Two of these gears, side by side, carry a wrist motor's torque along a robot's forearm.

- Gears in line, module 2, 20° pressure angle: a 27-tooth motor gear, this part twice, then a 101-tooth wheel. Centre distances: 68, 82 and 142 mm.
- Widths in mesh: 22.5 mm at the motor gear, 20 mm at the wheel.
- Each turns on a fixed Ø25 stud, on two ball bearings of 25 × 52 × 15 mm. A 2 mm ring separates their inner rings.
- Torque at the motor gear: up to 60 N m, both ways.
- Speed: up to 2,220 rpm, in grease.
- Room along the stud: 41 mm.
- 300 a year.

An 82 mm centre distance between two equal gears of module 2 means 41 teeth.

The tooth force is 60/0.027 = 2.2 kN. An idler is pushed by one neighbour and resisted by the next, so its bearings see about 4.4 kN. Its teeth also bend both ways in each turn: 2,220/(20 × 2 × 0.39) = 142 MPa, fully reversed. Hence 16MnCr5, hobbed, case hardened and ground.

The bearings sit inside the gear, which keeps the load between them. The gear is 32 wide, for two 15 mm bearings and the 2 mm gap.

The bore is Ø51.98, a light press on the outer rings, which turn with the gear. A shoulder, 2 wide and Ø46 inside, stands in its middle. It matches the ring between the inner races, so each bearing is pushed in from its own side until it stops.

The rim is 12.5 thick under the tooth roots.

The model, in CadQuery:

```python
"""Idler."""

import math
import cadquery as cq

RING_FIT = 0.02
IDLER_BEARING = (25, 52, 15)
IDLER_GAP = 2
BACKLASH = 0.12

module, teeth = 2, 41
width = 2 * IDLER_BEARING[2] + IDLER_GAP
bore = IDLER_BEARING[1] - RING_FIT
shoulder = 46


def polar(r, degrees):
    return r * math.cos(math.radians(degrees)), r * math.sin(math.radians(degrees))


def tooth_form(module, teeth):
    """Involute teeth at 20 degrees, one of them on +x."""
    pitch, pressure = module * teeth / 2, math.radians(20)
    base, tip, root = pitch * math.cos(pressure), pitch + module, pitch - 1.25 * module

    def half(r):
        a = math.acos(min(base / r, 1))
        return math.degrees((math.pi * module / 2 - BACKLASH) / (2 * pitch) + math.tan(pressure) - pressure - math.tan(a) + a)

    form, step = cq.Workplane("XY"), 360 / teeth
    for k in range(teeth):
        rise, fall = ([polar(r, k * step + s * half(r)) for r in (root, pitch - 0.1 * module, tip)] for s in (-1, 1))
        form = form.lineTo(*rise[0]) if k else form.moveTo(*rise[0])
        form = form.threePointArc(rise[1], rise[2]).lineTo(*fall[2]).threePointArc(fall[1], fall[0])
    return form.close()


collar = (
    cq.Workplane("XY", origin=(0, 0, (width - IDLER_GAP) / 2))
    .circle(bore / 2 + 1)
    .circle(shoulder / 2)
    .extrude(IDLER_GAP)
)

wheel = (
    tooth_form(module, teeth)
    .extrude(width)
    .faces(">Z")
    .workplane(origin=(0, 0, 0))
    .hole(bore)
    .union(collar)
)

result = wheel
```
